Design a gripper clamp's upper half: 2,000 yearly, washed at 60 °C. Depths in mm from the adapter's face.

- M6 inserts, flush: four on a 50 circle from 0°, hexagon 7.5, −15°, 15.5 long, end flange 11.5×1.8; 2.1 kN each.
- Sleeves 7×6, waist 6.1×2: four on a 34 circle from 45°, 3 to 9 deep, under 8 mm screw heads.
- Edge seal: 61 to 66 across, 0.9 deep; foot 2.4 deep, out to 63.6.
- Central air, 2 bar: O-ring 15.5×2 against adapter.
- Lower half, one angle: spigot 11.8 from 2.5; collar 14.7 from 10.7 (O-ring 11.5×2); slot 2.3, 135°, to 5.8; post 3.6 to 4.2, radius 12, 180°, from 4.5. Inside ring wall 67 (top 11.5), room to 13; 9 at sleeves; 18 at M6s (radius 7.2) and centre (10).
- Silicone lip: 1,200 N on a 30° cone, rising inward from 84 across at 18.2; bead 72 across, top 16.5.

The lip's 1,200 N never lets go, so the housing must be stiff and slow to creep, and it must stand hot water. I mould it in hydrolysis-stabilised PBT-GF30 round the inserts and sleeves.

Outside, a 20° cone and rounded edges shed water. Inside, a 3.6 mm wall follows the cone and ends in a 4.5 mm skirt that carries the lip's land. Sixteen ribs tie the skirt to a ring through the insert bosses. A second ring, 16 mm deep, roofs the bead. Ribs are 2 mm at the root, a little over half the wall, to limit sink marks.

The hub holds a 12 mm port and a 14.9 mm bore, which squeezes the 2 mm cord into 1.5 mm.  The adapter's O-ring gets a face groove 1.5 mm deep.

A key 2 mm wide fits the slot. Two ribs form a pocket for the post. Single ribs at the other three quarter turns stop it 8 mm short of home.

CAD program (FreeCAD, mm):

```python
"""Housing. The upper half, with its mounting face at z = 0."""

import FreeCAD as App
import Part
from FreeCAD import Vector
from math import cos, hypot, radians, sin, tan

HEIGHT = 26.5
WALL = 3.6
RIB = 2  # at the root
DRAFT = 1
FINE_DRAFT = 0.5  # bores, key and spigot
EDGE_R = 0.5
FINE_R = 0.2
ROOT_R = 0.75
LEAD_IN = 0.4
BOLT_COUNT = 4
MOUNT_PCD = 50
FACE_D = 61
HOUSING_H = 18.2
NECK_D = 66
NECK_R = 2.5
CONE_ANGLE = 20
SHOULDER_D = 88.2
SHOULDER_DEPTH = 6.7
SHOULDER_R = 1.5
SKIRT_TUCK = 1.2
SKIRT_TUCK_ANGLE = 30
SKIRT_R = 3
SKIRT_TIP_R = 0.8
FACE_WALL = 4  # under the mounting face and its grooves
FACE_WALL_D = 57
SKIRT_WALL = 4.5  # its end is the clamp's upper land
BEAD_RING_D = 72.4  # roofs the bead's channel, inside the seal line
BEAD_RING_W = 2.4
BEAD_RING_DEPTH = 16
TIE_RING_D = 53  # ties the insert bosses together
RIB_DEPTH = 12.5  # tie ring, and ribs from the hub to the insert bosses
SCREW_RIB_DEPTH = 7.5  # from the hub through the screw bosses
OUTER_RIBS = 16  # from the tie ring to the skirt
OUTER_RIB_DEPTH = 11
HUB_D = 18.4
HUB_DEPTH = 17
MOUNT_BOSS_D = 14.4
MOUNT_BOSS_DEPTH = 17
MOUNT_BOSS_R = 1
SCREW_BOSS_D = 12.4  # on both halves
STOP_DEPTH = 9  # where the disc's inserts meet the sleeves
POST_ANGLE = 180
POCKET_W = 4.1  # at its floor; with the draft the post has 0.3 of play a side
PORT_D = 12
KEY_W = 2
KEY_H = 1.5
KEY_L = 5.5
KEY_R = 0.3
KEY_ANGLE = 135
PORT_COLLAR_D = 16
PORT_GROOVE_D = 21
PORT_GROOVE_DEPTH = 1.5
GLAND_D = 14.9
GLAND_DEPTH = 8
GLAND_LEAD_L = 1.5
GLAND_LEAD_ANGLE = 20
SEAL_SEAT_DEPTH = 0.9
SEAL_FOOT_D = 63.6
SEAL_FOOT_DEPTH = 2.4
GROOVE_W = 2.5  # laid out for a silicone lip 3.5 thick with a bead of 2.7 x 6
LAND_ANGLE = 30
DISC_D = 82.6
SCREW_PCD = 34
SCREW_ANGLE = 45
HEAD_H = 2
HEAD_SUNK = 1
RECESS_D = 9
INSERT_GROOVE_W = 2
MOUNT_HEX_ANGLE = -15
MOUNT_INSERT = dict(
    d=6, pitch=1, flats=7.5,
    length=15.5, full_thread=9, drilled=13.6, flange_d=11.5, flange_h=1.8,
)
SLEEVE_D = 7  # takes the screw's preload off the plastic
SLEEVE_GROOVE_D = 6.1
RECESS_DEPTH = HEAD_SUNK + HEAD_H
SLEEVE_L = STOP_DEPTH - RECESS_DEPTH
RIM_H = HEIGHT - HOUSING_H - GROOVE_W
X, Y, Z = Vector(1, 0, 0), Vector(0, 1, 0), Vector(0, 0, 1)
SCREW_PLACES = [App.Rotation(Z, SCREW_ANGLE + i * 360 / BOLT_COUNT).multVec(Vector(SCREW_PCD / 2, 0, 0))
                for i in range(BOLT_COUNT)]


def lean(length, angle=FINE_DRAFT):
    """How far a face at this angle runs sideways over its length."""
    return length * tan(radians(angle))


def section(corners, origin=Vector(0, 0, 0), across=X, up=Z):
    """A closed outline through corners (u, v), or (u, v, radius) where they are rounded."""
    points = [origin + across * corner[0] + up * corner[1] for corner in corners]
    bends = []
    for i, corner in enumerate(corners):
        point = points[i]
        if len(corner) == 2:
            bends.append((point, None, point))
            continue
        radius = corner[2]
        back = (points[i - 1] - point).normalize()
        ahead = (points[(i + 1) % len(points)] - point).normalize()
        half = back.getAngle(ahead) / 2
        inward = (back + ahead).normalize()
        bends.append((point + back * (radius / tan(half)),
                      point + inward * (radius / sin(half) - radius),
                      point + ahead * (radius / tan(half))))
    edges = []
    for i, (start, middle, end) in enumerate(bends):
        if middle is not None:
            edges.append(Part.Arc(start, middle, end).toShape())
        edges.append(Part.LineSegment(end, bends[(i + 1) % len(bends)][0]).toShape())
    return Part.Face(Part.Wire(edges))


def revolved(corners):
    """The outline through these corners (radius, height), turned about the axis."""
    return section(corners).revolve(Vector(0, 0, 0), Z, 360)


def around(shape, count, angle=0, arc=360):
    """Copies of a shape, evenly spaced over an arc about the axis."""
    return [shape.rotated(Vector(0, 0, 0), Z, angle + i * arc / count) for i in range(count)]


def rib_star(count, start, end, root, tip, angle=0, aside=0, width=RIB, arc=360):
    """Ribs evenly spaced over an arc, from start to end along a radius or so far aside of it."""
    # drafted, with a rounded tip
    half = width / 2 - lean(abs(tip - root), DRAFT)
    profile = section([(aside - width / 2, root), (aside - half, tip, EDGE_R),
                       (aside + half, tip, EDGE_R), (aside + width / 2, root)], Vector(start, 0, 0), Y, Z)
    return around(profile.extrude(Vector(end - start, 0, 0)), count, angle, arc)


def inside_corners(part, where=lambda point: True):
    """The edges at which two faces meet in a hollow; where picks them by their middles."""
    hollows = []
    for edge in part.Edges:
        middle = edge.valueAt(sum(edge.ParameterRange) / 2)
        if not where(middle):
            continue
        faces = part.ancestorsOfType(edge, Part.Face)
        normals = [face.normalAt(*face.Surface.parameter(middle)) for face in (faces[0], faces[-1])]
        across = normals[0] - normals[1]
        if across.Length > 0.1 and part.isInside(middle + across.normalize() * FINE_R, 1e-6, False):
            hollows.append(edge)
    return hollows


def boss(diameter, root, tip, radius=EDGE_R):
    """A drafted round boss with a rounded end, from one height to another."""
    return revolved([(0, root), (diameter / 2, root),
                     (diameter / 2 - lean(abs(tip - root), DRAFT), tip, radius), (0, tip)])


def flanged_blank(flats, length, flange_d, flange_h, **_):
    """The outside of a mounting insert: the hexagon takes the bolt's torque, the flange its pull."""
    corner = Vector(flats / 2 / cos(radians(30)), 0, 0)
    hexagon = Part.makePolygon([App.Rotation(Z, 60 * (i % 6)).multVec(corner) for i in range(7)])
    blank = Part.Face(hexagon).extrude(Vector(0, 0, -length))
    flange = revolved([(0, -length), (flange_d / 2, -length, EDGE_R), (flange_d / 2, flange_h - length, FINE_R),
                       (0, flange_h - length)])
    return blank.fuse(flange).removeSplitter()


def sleeve_blank():
    """The outside of a stop sleeve, alike from both ends."""
    blank = Part.makeCylinder(SLEEVE_D / 2, SLEEVE_L, Vector(0, 0, -SLEEVE_L))
    base = Vector(0, 0, -(SLEEVE_L + INSERT_GROOVE_W) / 2)
    groove = Part.makeCylinder(SLEEVE_D, INSERT_GROOVE_W, base)
    groove = groove.cut(Part.makeCylinder(SLEEVE_GROOVE_D / 2, INSERT_GROOVE_W, base))
    return blank.cut(groove)


def cone_z(r, beneath=0):
    """Height of the housing's cone at a radius, or of a face so far beneath it."""
    return lean(SHOULDER_D / 2 - r, CONE_ANGLE) - SHOULDER_DEPTH - beneath / cos(radians(CONE_ANGLE))


def land_z(r, above=0):
    """Height of the rim's land over the disc's underside at a radius, or of a face so far above it."""
    return RIM_H + lean(DISC_D / 2 - r, LAND_ANGLE) + above / cos(radians(LAND_ANGLE))


def seal_seat():
    """The corners along which the rim seal is bonded to the housing, from the inside out."""
    return [(FACE_D / 2, 0),
            (FACE_D / 2, -SEAL_FOOT_DEPTH, FINE_R),
            (SEAL_FOOT_D / 2, -SEAL_FOOT_DEPTH, FINE_R),
            (SEAL_FOOT_D / 2, -SEAL_SEAT_DEPTH, FINE_R),
            (NECK_D / 2, -SEAL_SEAT_DEPTH)]


skirt = SHOULDER_D / 2 + lean(HOUSING_H - SKIRT_TUCK - SHOULDER_DEPTH, DRAFT)
skirt_in = SHOULDER_D / 2 - SKIRT_WALL
land_in = skirt_in + lean(HOUSING_H + cone_z(skirt_in, WALL))
land_out = DISC_D / 2 + lean(GROOVE_W, LAND_ANGLE / 2)
ring_out, ring_in = (BEAD_RING_D + BEAD_RING_W) / 2, (BEAD_RING_D - BEAD_RING_W) / 2
tie_out, tie_in = (TIE_RING_D + RIB) / 2, (TIE_RING_D - RIB) / 2
ring_lean = lean(BEAD_RING_DEPTH + cone_z(ring_in, WALL), DRAFT)
tie_lean = lean(RIB_DEPTH - FACE_WALL, DRAFT)
gland_mouth = GLAND_D / 2 + lean(HUB_DEPTH - GLAND_LEAD_L - GLAND_DEPTH)
port_end = PORT_D / 2 + lean(GLAND_DEPTH - LEAD_IN)
housing = revolved([
    # port collar and O-ring groove
    (PORT_D / 2, 0),
    (PORT_COLLAR_D / 2, 0, FINE_R),
    (PORT_COLLAR_D / 2, -PORT_GROOVE_DEPTH, FINE_R),
    (PORT_GROOVE_D / 2, -PORT_GROOVE_DEPTH, FINE_R),
    (PORT_GROOVE_D / 2, 0, FINE_R),
    *seal_seat(),
    # neck, cone and skirt
    (NECK_D / 2, cone_z(NECK_D / 2), NECK_R),
    (SHOULDER_D / 2, -SHOULDER_DEPTH, SHOULDER_R),
    (skirt, SKIRT_TUCK - HOUSING_H, SKIRT_R),
    (skirt - lean(SKIRT_TUCK, SKIRT_TUCK_ANGLE), -HOUSING_H, SKIRT_TIP_R),
    # the clamp's land
    (land_out, -HOUSING_H, SKIRT_TIP_R),
    (land_in, land_z(land_in, GROOVE_W) - HEIGHT, EDGE_R),
    (skirt_in, cone_z(skirt_in, WALL)),
    # bead ring
    (ring_out, cone_z(ring_out, WALL)),
    (ring_out - ring_lean, -BEAD_RING_DEPTH, EDGE_R),
    (ring_in + ring_lean, -BEAD_RING_DEPTH, EDGE_R),
    (ring_in, cone_z(ring_in, WALL)),
    # the wall follows the neck
    (FACE_D / 2, cone_z(FACE_D / 2, WALL), WALL),
    (FACE_WALL_D / 2, -FACE_WALL, ROOT_R),
    # tie ring
    (tie_out, -FACE_WALL),
    (tie_out - tie_lean, -RIB_DEPTH, EDGE_R),
    (tie_in + tie_lean, -RIB_DEPTH, EDGE_R),
    (tie_in, -FACE_WALL),
    # hub with the gland
    (HUB_D / 2, -FACE_WALL),
    (HUB_D / 2 - lean(HUB_DEPTH - FACE_WALL, DRAFT), -HUB_DEPTH, EDGE_R),
    (gland_mouth + lean(GLAND_LEAD_L, GLAND_LEAD_ANGLE), -HUB_DEPTH),
    (gland_mouth, GLAND_LEAD_L - HUB_DEPTH),
    (GLAND_D / 2, -GLAND_DEPTH, FINE_R),
    (port_end + LEAD_IN, -GLAND_DEPTH),
    (port_end, LEAD_IN - GLAND_DEPTH),
])

# key in the port
outlines = []
for depth in (0, KEY_L):
    inset = lean(depth)
    near, far = PORT_D / 2 - KEY_H + inset, PORT_D / 2 + KEY_H - inset
    side, radius = KEY_W / 2 - inset, KEY_R - inset
    outlines.append(section([(near, -side, radius), (far, -side, radius), (far, side, radius), (near, side, radius)],
                            Vector(0, 0, -depth), X, Y).OuterWire)
key = Part.makeLoft(outlines, True, True)
key = key.makeFillet(FINE_R, [e for e in key.Edges if abs(e.CenterOfMass.z + KEY_L) < 0.01])
housing = housing.fuse(key.rotated(Vector(0, 0, 0), Z, KEY_ANGLE)).removeSplitter()
housing = housing.makeFillet(FINE_R, inside_corners(housing, lambda point: hypot(point.x, point.y) < GLAND_D / 2))

# screw recesses
mouth = RECESS_D / 2 + 2 * EDGE_R
recess = revolved([(0, EDGE_R), (mouth, EDGE_R), (mouth, 0), (RECESS_D / 2, 0, EDGE_R),
                   (RECESS_D / 2 - lean(RECESS_DEPTH, DRAFT), -RECESS_DEPTH, FINE_R), (0, -RECESS_DEPTH)])
housing = housing.cut([recess.translated(place) for place in SCREW_PLACES]).removeSplitter()

# bosses and ribs, rounded at their roots
mount_boss = boss(MOUNT_BOSS_D, -WALL, -MOUNT_BOSS_DEPTH, MOUNT_BOSS_R).translated(Vector(MOUNT_PCD / 2, 0, 0))
housing = housing.fuse(around(mount_boss, BOLT_COUNT))
screw_boss = boss(SCREW_BOSS_D, -WALL, -STOP_DEPTH).translated(Vector(SCREW_PCD / 2, 0, 0))
housing = housing.fuse(around(screw_boss, BOLT_COUNT, SCREW_ANGLE))
housing = housing.fuse(rib_star(BOLT_COUNT, HUB_D / 2 - EDGE_R, TIE_RING_D / 2, -WALL, -SCREW_RIB_DEPTH, SCREW_ANGLE))
hub_to_boss = (GLAND_D / 2 + FINE_R, MOUNT_PCD / 2, -WALL, -RIB_DEPTH)
step = 360 / BOLT_COUNT
housing = housing.fuse(rib_star(BOLT_COUNT - 1, *hub_to_boss, POST_ANGLE + step, arc=360 - step))
for side in (-1, 1):  # the pocket for the disc's post
    housing = housing.fuse(rib_star(1, *hub_to_boss, POST_ANGLE, aside=side * (POCKET_W + RIB) / 2))
rib_end = skirt_in + SKIRT_WALL / 4
under_cone = revolved([(0, cone_z(0, WALL / 3)), (skirt, cone_z(skirt, WALL / 3)),
                       (skirt, -HOUSING_H), (0, -HOUSING_H)])
outer_ribs = rib_star(OUTER_RIBS, TIE_RING_D / 2, rib_end, -WALL, -OUTER_RIB_DEPTH)
housing = housing.fuse([rib.common(under_cone) for rib in outer_ribs]).removeSplitter()
housing = housing.makeFillet(ROOT_R, inside_corners(housing, lambda point: point.z < -WALL))

# room of the moulded-in metal
mount_blank = flanged_blank(**MOUNT_INSERT).rotated(Vector(0, 0, 0), Z, MOUNT_HEX_ANGLE)
housing = housing.cut(around(mount_blank.translated(Vector(MOUNT_PCD / 2, 0, 0)), BOLT_COUNT))
sleeve = sleeve_blank().translated(Vector(0, 0, -RECESS_DEPTH))
housing = housing.cut([sleeve.translated(place) for place in SCREW_PLACES])

result = housing
Part.show(result)
```
